- Closes the open outer side of a robot's shoulder hub, and is where five cables of 8 to 12 mm enter the arm.
- Hub rim: flat, 228 mm outside diameter, six M5 threads on a 212 mm circle. A foam gasket lies in a groove inside them, 196 to 202 mm in diameter.
- Cable seal: a rubber grommet for a 34 mm hole on the hub's axis, with a lip on the outside.
- The cable loop twists as the shoulder turns through 250°, and may tug with 50 N.
- IP65 washdown.
- It comes off for work on the drive's screws.
- 100 a year.

Access to the drive's screws needs the whole hub open, so the cover is a full disc of 228 mm, flush with the rim. It has no shape in depth. I laser it from 3 mm aluminium 6061 and tumble the edges.

The grommet's hole is exactly central. On the shoulder axis the cables only twist when the arm moves; off it they would also be swung round and dragged.

Six 5.5 mm holes take M5 screws outside the gasket, so water at a thread doesn't reach the inside. The cover seats on metal and the groove sets the squeeze.

A tug of 50 N in the middle bends a 3 mm disc over the 196 mm inside the gasket by less than 0.2 mm, which the foam follows.

CAD program (FreeCAD, mm):

```python
"""Shoulder cover."""

import FreeCAD as App
import Part
from FreeCAD import Vector
import math

CLEAR = {3: 3.4, 4: 4.5, 5: 5.5, 6: 6.6, 8: 9, 10: 11, 12: 13.5, 16: 17.5}
MIDDLE = [(0, 0)]


def polar(r, angle, at=(0, 0)):
    return at[0] + r * math.cos(math.radians(angle)), at[1] + r * math.sin(math.radians(angle))


def circle_of(count, r, start=0, at=(0, 0)):
    return [polar(r, start + 360 * k / count, at) for k in range(count)]


ENTRY_D = 34
ROOT_R = 114
LINK_COVER_T = 3
ROOT_COVER_SCREWS = circle_of(6, 106, 30)


def bosses(spots, d, a, b):
    return [Part.makeCylinder(d / 2, b - a, Vector(x, y, a)) for x, y in spots]


r = ROOT_R
screws = ROOT_COVER_SCREWS
way = ENTRY_D

plate = bosses(MIDDLE, 2 * r, 0, LINK_COVER_T)[0]
plate = plate.cut(bosses(screws, CLEAR[5], 0, LINK_COVER_T))
plate = plate.cut(bosses(MIDDLE, way, 0, LINK_COVER_T))

result = plate
Part.show(result)
```
